A battery holder on a small robot hangs open side down over the chassis plate. This part stops the cell from dropping out of its contacts.
- Cell: 18.4 mm across, 65 mm long, 45 g, lying lengthwise. Its lowest line is 4.5 mm above the plate.
- Upward force of at least 2 N, to cover the cell's weight and jolts.
- Wires lie on the plate on both sides, from 3 mm off the cell's centre line outward.
- It must stay on the plate when the holder is lifted away.
- Pupils fit it without tools; dry rooms; 600 a year.

A spring-like filler that sticks to the plate does the whole job, so this is a strip of self-adhesive closed-cell EPDM foam, cut on the laser from sheet.

The sheet is 6 mm thick. In the 4.5 mm gap it is squeezed by a quarter, so it still presses when the holder sits a little high. The strip is 5 mm wide, which leaves 0.5 mm to the wires on each side. At 50 mm long it supports most of the cell and stops short of both ends. With soft foam at about 20 kPa, 50 × 5 mm gives some 5 N against the 2 N asked; the grade's real stiffness is to be tested. The corners are rounded to 1 mm, so they don't start to peel.

The part in FreeCAD (millimetres):

```python
"""Cell pad."""

import FreeCAD as App
import Part
from FreeCAD import Vector

PAD_L, PAD_W, PAD_T = 50, 5, 6  # foam, squeezed by a quarter: it keeps the cell up in its holder

pad = Part.makeBox(PAD_W, PAD_L, PAD_T, Vector(-PAD_W / 2, -PAD_L / 2, 0))
corners = [e for e in pad.Edges if abs(e.CenterOfMass.z - PAD_T / 2) < 1e-6]
pad = pad.makeFillet(1, corners)

result = pad
Part.show(result)
```
